Datum: the tube's lower end.

- Slides in an upright post and carries one end of a height-adjustable handrail.
- Guide bush: 40.3 mm bore, 110 mm long. With the rail at its lowest, it surrounds the tube from 339 mm up and ends at 449 mm, above the tube's upper end.
- Lower end: a piston with a 40.1 mm bore, 30 mm high, and a gas spring's eye share a 6 mm cross pin at 15 mm.
- Upper end: a pivot head with a 27.7 mm spigot, 20 mm long, is welded on at 431 mm.
- An M8 clamp screw meets the tube anywhere from 102 to 411 mm as the rail moves. It must also keep the tube from turning.
- The user reads the height on the tube, over 275 mm.
- Load: 700 N down on an arm 170 mm to the side.
- Hands, sweat and disinfectant. 160 a year.

An arm load of 700 N × 170 mm puts 119 N m into the tube. At 40 mm outside and 28 mm inside, its modulus is 4,775 mm³, so the stress is 25 MPa before the groove is counted. Strength is ample; the 6 mm wall is there for the groove and the welded head.

With the rail at its lowest, the head's weld sits 18 mm down in the bush, with 0.15 mm of room all round, so the bead has to be ground flush. A square end would leave little weld after grinding, so the upper end has a 3 mm chamfer outside for the weld to fill. Ground flush, that ring of weld is 40 mm outside and 34 mm inside; its modulus is 3,003 mm³, and the arm load puts 40 MPa into it.

Stainless 304 slides bare in the bush. Paint would scrape off, and hands and disinfectant reach the tube all day.

A groove 8.5 mm wide and 2 mm deep is milled from 91 to 421 mm. The M8 screw's tip runs in it, stops the tube from turning, and marks only the groove's floor when clamped; 4 mm of wall remains there. Eleven rings, turned in 0.3 mm deep every 25 mm, form a scale that cannot wear off like print. A 6 mm hole crosses the lower end. The tube is sawn from stock size.

The model, in build123d:

```python
"""Inner tube."""

from build123d import *

X = Vector(1, 0, 0)
Z = Vector(0, 0, 1)
SLIDER_D, SLIDER_LOW, ARM_Z, TICK = 40, 758, 1207, 25
PISTON_H, SLIDER_WALL, HEAD_H = 30, 6, 12
GROOVE_W, GROOVE_DEPTH, GROOVE_L, GROOVE_AT = 8.5, 2, 330, 256  # the lock's tip runs in it
TOOTHED_RING = (SLIDER_D, 28, 3)
HEAD_Z = ARM_Z - 2 * TOOTHED_RING[2]


def at(point, up=Z, along=None):
    """The place whose Z points along up, and whose X along along."""
    return Location(Plane(tuple(point), x_dir=along, z_dir=up))


def boss(d, length, points=((0, 0, 0),), way=Z, mode=Mode.ADD):
    with Locations(*[at(Vector(p), way) for p in points]):
        Cylinder(d / 2, length, align=(Align.CENTER, Align.CENTER, Align.MIN), mode=mode)


def drill(d, depth, points=((0, 0, 0),), way=Z):
    boss(d, depth, points, way, Mode.SUBTRACT)


def ring_section(d, bore):
    with BuildSketch() as sketch:
        Circle(d / 2)
        Circle(bore / 2, mode=Mode.SUBTRACT)
    return sketch.sketch


def keyseat(d, w, depth, length, middle):
    """A round-ended groove on the +X side of a tube along Z."""
    with BuildSketch(Plane.YZ.offset(d / 2 - depth)) as seat:
        with Locations((0, middle)):
            SlotOverall(length, w, rotation=90)
    extrude(seat.sketch, depth + 1, mode=Mode.SUBTRACT)


length = HEAD_Z - HEAD_H - SLIDER_LOW
with BuildPart() as tube:
    extrude(ring_section(SLIDER_D, SLIDER_D - 2 * SLIDER_WALL), length)
    chamfer(tube.edges().group_by(Axis.Z)[-1].sort_by(SortBy.LENGTH)[-1], 3)  # the head's weld fills it, and is ground flush to pass the bush
    for k in range(1, 12):  # the height scale
        extrude(Pos(0, 0, length - TICK * k) * ring_section(SLIDER_D + 1, SLIDER_D - 0.6), 1, mode=Mode.SUBTRACT)
    drill(6, SLIDER_D, [(SLIDER_D / 2, 0, PISTON_H / 2)], -X)
    keyseat(SLIDER_D, GROOVE_W, GROOVE_DEPTH, GROOVE_L, GROOVE_AT)

result = tube.part
```
